- Turns a lifting carrier through half a turn and back, at about 120°/s, from an 08B-1 chain (12.7 mm pitch). 19 teeth.
- Datum: the carrier's axis and the flat face that the sprocket bears on, seen from the carrier's side. Angles run anticlockwise, with 90° toward the wheel shaft.
- Chain's middle plane: 9.6 mm from that face.
- A wheel shaft up to 32 mm across passes through, 11 mm off the axis at 90°.
- The carrier has M6 threads on a 49 mm circle at 228°, 270° and 312°, and unhardened 5 mm dowels on a 52 mm circle at 204° and 336°.
- A 4 mm steel retainer lies on the carrier, and the sprocket bears on it. The dowels cross it in 5.5 mm holes and stand 8 mm proud of it.
- One tooth gap must lie at 94.5°, so that all the carriers lift in step.
- Torque: 47 N m under full load.
- Oiled chain, dusty surroundings; 800 a year.

At 47 N m on a 38.6 mm pitch radius the chain pulls 1.2 kN. The teeth turn slowly and only half a turn at a time, so plain C45 is enough. The blank is turned, then bore, holes and teeth are milled, which sets the 4.5° clocking against the dowels.

The 34 mm bore is 11 mm off centre and leaves 1 mm round the shaft. Its far edge comes to 28 mm from the axis. The hub is 64 mm across, so 4 mm of wall remains there. A 6 mm hub puts the 7.2 mm teeth in the chain's plane.

Two dowels, 47.5 mm apart, carry the torque and the chain's pull. The harder-loaded one takes up to 47 / 0.0475 + 1,220 / 2 = 1,600 N, or 81 MPa of shear. Nothing supports it over the retainer's 4 mm, so it also bends: 1,600 × 4 / 2 = 3,200 N mm, or at least 260 MPa. An unhardened dowel can yield at that, so hardened ones of the same size must be fitted. The three M6 screws only clamp. The dowel holes are 9 mm deep, so the dowels don't bottom. The teeth have the ISO 606 form, narrowed toward the tips to lead the link plates in.

The model, in build123d:

```python
"""Short sprocket."""

import collections
import math
from build123d import *

THROW = 11  # half of the stroke
SPROCKET_HUB_D = 64
SPROCKET_BORE = 34
SPROCKET_PCD, SPROCKET_ANGLES, DOWEL_PCD, DOWEL_ANGLES = 49, (228, 270, 312), 52, (204, 336)
Chain = collections.namedtuple("Chain", "pitch roller inside outside high tooth")
SIDE_CHAIN = Chain(12.7, 8.5, 7.8, 16, 11.8, 7.2)
TOOTH_W = SIDE_CHAIN.tooth
SEAT_ANGLE, FLANK_FACTOR, SIDE_RELIEF = 130, 0.16, 0.13  # ISO 606: the middle of the tooth gap's limits, and the teeth's side relief in pitches
CARRIER_TEETH = 19
TOOTH_CLOCK = 4.5  # degrees
SHORT_HUB = 6
CLEARANCE = {3: 3.4, 4: 4.5, 5: 5.5, 6: 6.6, 8: 9}


def outline(*corners):
    """A closed sketch through corners (u, v), or (u, v, radius) where it is rounded."""
    runs = []
    for before, corner, after in zip(corners[-1:] + corners[:-1], corners, corners[1:] + corners[:1]):
        here = Vector(*corner[:2])
        back, on = (Vector(*before[:2]) - here).normalized(), (Vector(*after[:2]) - here).normalized()
        radius, half = corner[2] if len(corner) > 2 else 0, math.radians(back.get_angle(on)) / 2
        reach = radius / math.tan(half)
        runs.append((here + back * reach, here + (back + on).normalized() * radius * (1 / math.sin(half) - 1) if radius else None, here + on * reach))
    edges = []
    for (start, middle, end), following in zip(runs, runs[1:] + runs[:1]):
        if middle is not None:
            edges.append(Edge.make_three_point_arc(start, middle, end))
        if (following[0] - end).length > 1e-6:
            edges.append(Edge.make_line(end, following[0]))
    return filled(edges)


def filled(edges):
    """The sketch inside a closed run of edges, facing +z."""
    face = Face(Wire(edges))
    return Sketch([face if face.normal_at().Z > 0 else -face])


def disc(d, at=(0, 0)):
    return filled([Edge.make_circle(d / 2, Plane(origin=at))])


def polar(radius, angle, at=(0, 0)):
    return at[0] + radius * math.cos(math.radians(angle)), at[1] + radius * math.sin(math.radians(angle))


def half_section(*corners):
    """The sketch of a turned piece about z, through corners (diameter, z), or (diameter, z, chamfer)."""
    spots, points = [Vector(corner[0] / 2, corner[1]) for corner in corners], []
    for before, here, after, corner in zip(spots[-1:] + spots[:-1], spots, spots[1:] + spots[:1], corners):
        points += [here + (other - here).normalized() * corner[2] for other in (before, after)] if len(corner) > 2 else [here]
    return Plane.XZ * outline(*((point.X, point.Y) for point in points))


def pad(sketch, start, end, plane=Plane.XY, mode=Mode.ADD):
    """Extrudes a sketch from start to end along the plane's normal."""
    extrude(plane.offset(start) * sketch, end - start, dir=plane.z_dir, mode=mode)


def cut(sketch, start, end, plane=Plane.XY):
    pad(sketch, start, end, plane, Mode.SUBTRACT)


def on_top(z, points):
    return [Pos(x, y, z) for x, y in points]


def holes(places, d, depth):
    """Plain holes, from each place downward; none is tapped."""
    with Locations(*places):
        Cylinder(d / 2, depth, align=(Align.CENTER, Align.CENTER, Align.MAX), mode=Mode.SUBTRACT)


SPROCKET_SCREWS = [polar(SPROCKET_PCD / 2, angle) for angle in SPROCKET_ANGLES]
SPROCKET_DOWELS = [polar(DOWEL_PCD / 2, angle) for angle in DOWEL_ANGLES]
DOWEL_D = 5
DOWEL_IN = 9


def pitch_radius(teeth, chain=SIDE_CHAIN):
    return chain.pitch / 2 / math.sin(math.pi / teeth)


def tip_diameter(teeth, chain=SIDE_CHAIN):
    return round(2 * pitch_radius(teeth, chain) + 0.55 * chain.roller)


def sprocket_teeth(teeth, chain=SIDE_CHAIN):
    """ISO 606: a seat round each roller, and flanks that open from it toward the tips."""
    root, radius, tip, step = chain.roller / 2 + 0.1, pitch_radius(teeth, chain), tip_diameter(teeth, chain) / 2, 360 / teeth
    half_seat, flank = (SEAT_ANGLE - 90 / teeth) / 2, FLANK_FACTOR * chain.roller * (teeth + 2)
    struck = Vector(polar(root + flank, 180 - half_seat, (radius, 0)))
    at_tip = math.degrees(math.atan2(struck.Y, struck.X) - math.acos((tip ** 2 + struck.length ** 2 - flank ** 2) / (2 * tip * struck.length)))
    edges = []
    for angle in (90 + k * step for k in range(teeth)):
        flanks = []
        for way in (-1, 1):
            foot, centre = (Vector(polar(reach, angle + way * (180 - half_seat), polar(radius, angle))) for reach in (root, root + flank))
            top = Vector(polar(tip, angle + way * at_tip))
            flanks.append((foot, centre + ((foot + top) / 2 - centre).normalized() * flank, top))
        edges += [Edge.make_three_point_arc(*flanks[0][::-1]), Edge.make_three_point_arc(flanks[0][0], polar(radius - root, angle), flanks[1][0]),
                  Edge.make_three_point_arc(*flanks[1]), Edge.make_three_point_arc(flanks[1][2], polar(tip, angle + step / 2), polar(tip, angle + step - at_tip))]
    return filled(edges)


def sprocket_rim(teeth, chain, start, bore=0):
    """The half section of a sprocket's rim. ISO 606: it narrows toward the tips at a radius of one pitch, and leads the link plates in."""
    tip, relief, end = tip_diameter(teeth, chain) / 2, SIDE_RELIEF * chain.pitch, start + chain.tooth
    foot = tip - math.sqrt(relief * (2 * chain.pitch - relief))
    sides = [Edge.make_tangent_arc((foot, z), (1, 0), (tip, z + way * relief)) for z, way in ((start, 1), (end, -1))]
    web = Wire.make_polygon([(foot, start), (bore / 2, start), (bore / 2, end), (foot, end)], close=False)
    return Plane.XZ * filled([*web.edges(), *sides, Edge.make_line(sides[0] @ 1, sides[1] @ 1)])


def cut_tooth_gaps(teeth, chain, start, clock=0):
    cut(disc(tip_diameter(teeth, chain) + 2) - Rot(0, 0, clock) * sprocket_teeth(teeth, chain), start, start + chain.tooth)


def carrier_sprocket_blank(hub):
    return half_section((0, -hub), (SPROCKET_HUB_D, -hub), (SPROCKET_HUB_D, 0), (0, 0)) + sprocket_rim(CARRIER_TEETH, SIDE_CHAIN, -hub - TOOTH_W)


hub = SHORT_HUB
clock = TOOTH_CLOCK

face = -hub - TOOTH_W
with BuildPart() as sprocket:
    revolve(carrier_sprocket_blank(hub), Axis.Z)
    cut_tooth_gaps(CARRIER_TEETH, SIDE_CHAIN, face, clock)
    holes(on_top(0, [(0, THROW)]), SPROCKET_BORE, -face)
    holes(on_top(0, SPROCKET_SCREWS), CLEARANCE[6], -face)
    holes(on_top(0, SPROCKET_DOWELS), DOWEL_D, DOWEL_IN)

result = sprocket.part
```
